- Carries the turning die holder on a press's anvil.
- Datum: the socket's axis at the anvil's top face, z up, x right.
- Anvil: socket Ø24, 12.5 mm deep, with an M6 thread in its floor. A Ø3 pin at x 15 stands 2 mm proud.
- Holder: disc Ø45, its underside at z 12. Its spigot is Ø18 and 11 mm long, with a groove 5.2 mm wide and Ø15 at the root, centred at z 7. The groove has 16 dimples.
- A set screw M5 x 12 from the front locks the holder; an M5 x 12 ball plunger from the back finds the dimples.
- Load: 25 kN straight down.
- The holder turns by hand when the dies are set.
- 300 a year, in an oily workshop.

Between anvil and holder there are just 12 mm, so the fixing has to sit inside the spigots. A disc of 45 mm has a 12 mm spigot below and an 11.5 mm socket above. The M6 cap screw's head sinks into the lower spigot and ends 1 mm below the holder's.

One cross hole at z 7, tapped M5 right through, takes the set screw at the front and the plunger at the back. A small blind hole fits over the anvil's pin, so the seat cannot turn with the holder.

The underside bears on about 1,030 mm²: 25 kN gives 24 N/mm². That is mild, so I turn the seat from heat-treated 42CrMo4 bar. It needs no hardening afterwards, and its threads stay true. Blackening keeps off rust without building up on the fits.

CAD program (build123d, mm):

```python
"""Lower seat."""

from math import radians, sin, tan
from build123d import *

BACK = (0, 1, 0)
UP = (0, 0, 1)
DOWN = (0, 0, -1)
STANDS = (Align.CENTER, Align.CENTER, Align.MIN)
CLEAR = {3: 3.4, 4: 4.5, 5: 5.5, 6: 6.6, 8: 9}
RUN = 0.04
EDGE = 0.5
HOLDER_D = 45
LOWER_SEAT_H = 12
GROOVE_Z = -5
SEAT_SPIGOT_D, SEAT_SPIGOT_L, SEAT_SCREW_Z, SEAT_PIN_R = 24, 12, -6, 15
SEAT_HEAD_ROOM, SEAT_PIN_HOLE, SOCKET_SPARE = 11, 3.1, 0.5
HOLDER_SPIGOT_D = 18
HOLDER_SPIGOT_L = 11


def rounded(corners):
    """A face through corners (x, y) or (x, y, radius)."""
    points, stops = [Vector(c[0], c[1]) for c in corners], []
    for k, corner in enumerate(corners):
        here, radius = points[k], corner[2] if len(corner) > 2 else 0
        back, on = (points[k - 1] - here).normalized(), (points[(k + 1) % len(points)] - here).normalized()
        half = radians(back.get_angle(on)) / 2
        crown = here + (back + on).normalized() * (radius / sin(half) - radius) if radius else None
        stops.append((here + back * (radius / tan(half)), crown, here + on * (radius / tan(half))))
    edges = []
    for k, (start, crown, end) in enumerate(stops):
        if (start - stops[k - 1][2]).length > 1e-6:
            edges.append(Edge.make_line(stops[k - 1][2], start))
        if crown is not None:
            edges.append(Edge.make_three_point_arc(start, crown, end))
    face = Face(Wire(edges))
    return face if face.normal_at().Z > 0 else -face


def turned(profile, mode=Mode.ADD):
    """Revolves (r, z) or (r, z, corner radius) about z."""
    revolve(Plane.XZ * rounded(profile), Axis.Z, mode=mode)


def facing(point, way, x_way=None):
    """The place whose z runs that way."""
    return Plane(point, x_dir=x_way, z_dir=way).location


def bore(points, way, d, depth):
    """Flat-bottomed or through holes from points on a face."""
    with Locations(*[facing(p, way) for p in points]):
        Cylinder(d / 2, depth, align=STANDS, mode=Mode.SUBTRACT)


def sink(points, way, d, angle=90):
    with Locations(*[facing(p, way) for p in points]):
        Cone(d / 2, 0, d / 2 / tan(radians(angle / 2)), align=STANDS, mode=Mode.SUBTRACT)


def drill(points, way, d, depth):
    """Blind holes that end in the drill's point."""
    bore(points, way, d, depth)
    sink([Vector(p) + Vector(way) * depth for p in points], way, d, 118)


height = LOWER_SEAT_H

spigot = (SEAT_SPIGOT_D - RUN) / 2
with BuildPart() as seat:
    Cylinder(HOLDER_D / 2, height, align=STANDS)
    chamfer(seat.edges().filter_by(GeomType.CIRCLE), EDGE)
    turned([(0, 0), (spigot, 0), (spigot, EDGE - SEAT_SPIGOT_L), (spigot - EDGE, -SEAT_SPIGOT_L), (0, -SEAT_SPIGOT_L)])
    bore([(0, 0, height)], DOWN, HOLDER_SPIGOT_D, HOLDER_SPIGOT_L + SOCKET_SPARE)
    sink([(0, 0, height)], DOWN, HOLDER_SPIGOT_D + 1)
    bore([(0, 0, SEAT_SCREW_Z)], UP, SEAT_HEAD_ROOM, height)
    Hole(CLEAR[6] / 2)
    bore([(0, -HOLDER_D / 2, height + GROOVE_Z)], BACK, 5, HOLDER_D)
    drill([(SEAT_PIN_R, 0, 0)], UP, SEAT_PIN_HOLE, 2.5)

result = seat.part
```
